- Job: the fixed catch behind a kiosk's service door. A quarter-turn cam on the door hooks behind it.
- Datum: the lock axis, x to the right, z up; y = 0 is the common rear plane of two steel seats, y to the rear.
- Left seat: x -93 to -61, with a side leg running rearward at x -93 to -91. Right seat: x 335 to 363, beside a wall whose inside is at x 362. Both reach well above and below the bar.
- Locked, the cam's arm hangs down to z -30. It is 26 mm wide. Its front is a ramp from x -13 to 5; only the flat from x 5 to 13 holds, and lies at y 3.2.
- Unlocked, the cam still reaches z -13 and must pass over the bar as the door opens.
- Load: a 300 N pull on the door, toward the front, at the cam.
- Room: y 0 to 60, z down to -60. Below that are a door switch behind the left seat and the door's cables.
- Indoors; 100 a year.

The bar must bridge the 396 mm between the seats and stay stiff toward the front. A flat strip would bend, so I fold an angle from 3 mm DC01 steel, laser-cut, then weld it to both seats and powder-coat it.

The upright leg lies on the seats and is the catch. At 3 mm it leaves 0.2 mm to the cam's face. Its top edge is at z -16: the open cam clears it by 3 mm, and the locked cam overlaps it by 14 mm.

The lower leg runs 30 mm to the rear and does the bending work. The cam's flat bears at about x 9, which is 70 mm from the left seat's edge. With 300 N there, the moment is 300 x 70 x 326 / 396 = 17.3 N m. An angle loaded along one leg also bends askew, which makes that about 34 MPa. The upright leg itself bends over 24 mm; from the 8 mm flat the load spreads over some 8 + 2 x 24 = 56 mm of length, and that is about 86 MPa.

The 447 mm length overlaps the seats by 27 and 24 mm and stays clear of the side leg and the wall.

CAD program (CadQuery, mm):

```python
"""Lock bar. It lies behind the two seats; the lock's cam turns down behind it.

x counts from the cabinet's left side, and the lock axis lies at x 1167; y and z are the brief's.
"""

import cadquery as cq

WIDTH = 1530
SPLIT = 1075
LOCK_BAR_T = 3

PARTITION_X = SPLIT - 1
START, END = PARTITION_X + 5, WIDTH - 4

# The section of a sheet, bent at an inside radius of one thickness.
BEND_R = 2 * LOCK_BAR_T

result = (
    cq.Workplane("YZ", origin=(START, 0, 0))
    .moveTo(0, -16)
    .lineTo(0, -50 + BEND_R)
    .tangentArcPoint((BEND_R, -50), relative=False)
    .lineTo(30, -50)
    .lineTo(30, -50 + LOCK_BAR_T)
    .lineTo(BEND_R, -50 + LOCK_BAR_T)
    .tangentArcPoint((LOCK_BAR_T, -50 + BEND_R), relative=False)
    .lineTo(LOCK_BAR_T, -16)
    .close()
    .extrude(END - START)
)
```
